- Job: stiffens the removable 5 mm deck plate of a 10 t flatbed vehicle, over its equipment bay. It comes off together with the plate.
- Datum: underside of the deck plate. At each end it rests on a ledge 20 mm wide, whose top is 80 mm below the datum.
- The walls that carry the ledges are 695 mm apart, or 692 mm where one of them is a bulkhead.
- These supports lie side by side at 180 mm pitch.
- Load: a foot 150 mm square with 2.5 t, anywhere on the deck. It must never stand on plate alone.
- Outdoors, wet.
- 1,200 a year.

A foot of 150 mm must always meet a support, so at 180 mm pitch the beam has to be more than 30 mm wide. A 40 mm hollow section leaves 140 mm between neighbours. Its height is the 80 mm between plate and ledge.

With 2.5 t at the middle of a 0.67 m span, the moment is 24.5 kN x (0.67/4 - 0.15/8) = 3.65 kN m. A 40 x 80 x 3 section has 13.1 cm³, so it reaches 278 MPa if it works alone. Mild steel would yield, so I take S355. Stitch welds to the plate make the plate share the load.

It is sawn square to 683 mm. That leaves 12 mm in total between the usual walls, so the panel drops in without jamming, and about 14 mm of each end still bears on its ledge. There are no holes or end plates: at this number, a single saw cut an end is all it should need.

The model, in FreeCAD:

```python
"""Bay stringer, along x about its own middle; the underside of the deck plate lies at z = 40."""

import FreeCAD as App
import Part
from FreeCAD import Vector

CROSS = (100, 100, 4)
ROW_PITCH = 795
BAY_STRINGER = (40, 80, 3)
STRINGER_PLAY = 12
BAY_FIELD = ROW_PITCH - CROSS[0]


def rounded_bar(w, h, radius, length):
    bar = Part.makeBox(length, w, h, Vector(-length / 2, -w / 2, -h / 2))
    return bar.makeFillet(radius, [e for e in bar.Edges if e.BoundBox.XLength > length / 2])


def hollow_section(size, length):
    w, h, wall = size
    outer = rounded_bar(w, h, 2 * wall, length)
    inner = rounded_bar(w - 2 * wall, h - 2 * wall, wall, length)
    return outer.cut(inner)


size = BAY_STRINGER
length = BAY_FIELD - STRINGER_PLAY

beam = hollow_section(size, length)

result = beam
Part.show(result)
```
